The roller brush of a pool robot is a soft sleeve on a stiff spindle, and this is the spindle. z runs along its axis from the middle of the sleeve, in mm; angles are about the axis.

- Sleeve: z ±131, inside radius 20, 2 thick. It is open along a seam at 270° and must be changed by hand with the spindle in place. Its seam has ten holes of 3, at 27 pitch. Four more holes of 3 lie on the 180° side, 14 from the axis toward 90°, at z −106.75, −45.75, 15.25 and 76.25. Three vee ribs inside, 2.5 deep, at 45°, 225° and 315°.
- Drive end: a 12 mm hexagon enters from z 133.2 to 118, held by a 3.5 mm screw along the axis.
- Other end: a bush with an 8.6 mm square hole, z −131 to −148.
- Torque 1.4 N m when jammed.
- Pool water and grit; 30,000 a year.

A solid bar 40 mm thick would sink and take minutes to cool. I use two crossed webs, 3 mm thick, with ten 3 mm discs that hold the sleeve round. The part is polypropylene and is parted through the flat web, so both halves of the mould pull straight off. A sliding core along the axis forms the hexagon's socket and the screw's pilot.

The sleeve's ribs sit in notches in the discs. At 1.4 N m each of the three ribs carries 1,400/(3 × 18.8) = 25 N, spread over all discs.

Along the web's edge at 270° stand ten buttons with a 3 mm stem and a 4.6 mm head, which the seam snaps over. Four plain pegs on discs place the sleeve first, so both hands are free for the buttons.

At the drive end a hub 19 mm across holds the hexagon and a pilot for the screw. At the other end the crossed webs run on, trimmed to fit the corners of the bush's square.

The model, in CadQuery:

```python
"""Brush core."""

import math
import cadquery as cq

DRAFT = 0.6
PILOT = {2.9: 2.3, 3.5: 2.8, 4.2: 3.3}  # holes for thread-forming screws
BOSS = {2.9: 6.4, 3.5: 7.6, 4.2: 8.4}
GEAR_X = 148
BRUSH_LENGTH = 262
CORE_R = 20
SKIN = 2
FIN_PITCH = 30.5
KEY_ANGLES, KEY_DEPTH = (45, 225, 315), 2.5  # inside the skin
PEG_D, PEGS = 3, [(14, k * FIN_PITCH) for k in (-3.5, -1.5, 0.5, 2.5)]  # y, z on the core; they locate the skin
EARS = 10
EAR_PITCH = 27
BUTTON_D = 4.6
SQUARE = 8.4
JOURNAL_D = 15
JOURNAL_PLAY = 0.3
JOURNAL_X = 133.5
HEXAGON, HEXAGON_X, HEXAGON_WALL = 12, 118, 2.5  # the brush gear's end in the core


def lean(height, draft=DRAFT):
    return abs(height) * math.tan(math.radians(draft))


def cone(d, start, end, draft=DRAFT):
    """A boss or hole along Z, d across at start and narrowing toward end."""
    direction = cq.Vector(0, 0, math.copysign(1, end - start))
    return cq.Workplane(obj=cq.Solid.makeCone(d / 2, d / 2 - lean(end - start, draft), abs(end - start),
                                              cq.Vector(0, 0, start), direction))


def cylinder(d, start, end):
    return cq.Workplane("XY", origin=(0, 0, start)).circle(d / 2).extrude(end - start)


def block(y0, y1, z0, z1, end):
    """A rectangle at x = 0, narrowing toward end."""
    width, height, less = y1 - y0, z1 - z0, lean(end)
    return (
        cq.Workplane("YZ", origin=(0, (y0 + y1) / 2, (z0 + z1) / 2))
        .rect(width, height)
        .workplane(offset=end)
        .rect(width - 2 * less, height - 2 * less)
        .loft(ruled=True)
    )


def hexagon(flats, start, end, draft=0):
    less = lean(end - start, draft)
    return (
        cq.Workplane("XY", origin=(0, 0, start))
        .polygon(6, 2 * flats / math.sqrt(3))
        .workplane(offset=end - start)
        .polygon(6, 2 * (flats - 2 * less) / math.sqrt(3))
        .loft(ruled=True)
    )


def brush_key(out):
    """A vee rib along the core, out to a radius."""
    tip = CORE_R - KEY_DEPTH
    return (
        cq.Workplane("XY", origin=(0, 0, -BRUSH_LENGTH / 2))
        .polyline([(tip, 0), (out, 1.1 * (tip - out)), (out, 1.1 * (out - tip))])
        .close()
        .extrude(BRUSH_LENGTH)
    )


def ears():
    """Each button's place along the seam."""
    return [(k - (EARS - 1) / 2) * EAR_PITCH for k in range(EARS)]


def core_socket():
    """The room for the brush gear's hexagon, with its lead-in, and for its screw; the gear's end bears on a pad, clear of its gate."""
    mouth = JOURNAL_X - JOURNAL_PLAY
    return (
        hexagon(HEXAGON + 0.1, mouth, HEXAGON_X - 0.4, DRAFT)
        .union(hexagon(HEXAGON + 1.3, mouth, mouth - 0.8, 45))
        .cut(cone(BOSS[3.5], HEXAGON_X - 1, HEXAGON_X, draft=10))
        .union(cone(PILOT[3.5], HEXAGON_X, HEXAGON_X - 11.5))
    )


def make_brush_core():
    """A spindle of crossed webs and discs, with a hub for the gear and a square for the bush; notches drive the skin, and buttons hold it."""
    half, web, root = BRUSH_LENGTH / 2, 3, CORE_R + SKIN
    discs = [(k + 0.5) * FIN_PITCH for k in range(-4, 4)] + [s * (half - web / 2) for s in (1, -1)]

    core = cq.Workplane("XY", origin=(0, 0, -GEAR_X)).box(
        web, 2 * (CORE_R + 1), GEAR_X + half, centered=(True, True, False)
    )
    for way in (CORE_R + 1, -CORE_R - 1):
        core = core.union(block(-web / 2, web / 2, -GEAR_X - 1, half + 1, way))
        for z in discs:
            core = core.union(block(-CORE_R - 1, CORE_R + 1, z - web / 2, z + web / 2, way))

    square = cq.Workplane("XY", origin=(0, 0, -GEAR_X)).polygon(4, SQUARE * math.sqrt(2)).extrude(GEAR_X)
    core = core.intersect(cylinder(2 * CORE_R, -half, half).union(square))

    key = brush_key(CORE_R + 1)
    for angle in KEY_ANGLES:
        core = core.cut(key.rotate((0, 0, 0), (0, 0, 1), angle))

    core = (
        core.union(cylinder(JOURNAL_D + 4, HEXAGON_X - HEXAGON_WALL, JOURNAL_X - JOURNAL_PLAY))
        .union(cylinder(BOSS[3.5], HEXAGON_X - 14, HEXAGON_X))
        .cut(core_socket())
    )

    button = (
        cq.Workplane("XY")
        .polyline([(0, -CORE_R + 1), (PEG_D / 2, -CORE_R + 1), (PEG_D / 2, -root), (BUTTON_D / 2, -root),
                   (BUTTON_D / 2, -root - 0.5), (1, -root - 1.8), (0, -root - 1.8)])
        .close()
        .revolve(360, (0, 0, 0), (0, 1, 0))
    )
    for z in ears():
        core = core.union(button.translate((0, 0, z)))

    peg = cone(PEG_D + 0.2, 0, -root).rotate((0, 0, 0), (0, 1, 0), 90)
    envelope = cylinder(2 * root + 0.6, -half, half)
    for y, z in PEGS:
        core = core.union(peg.translate((0, y, z)).intersect(envelope))
    return core


result = make_brush_core()
```
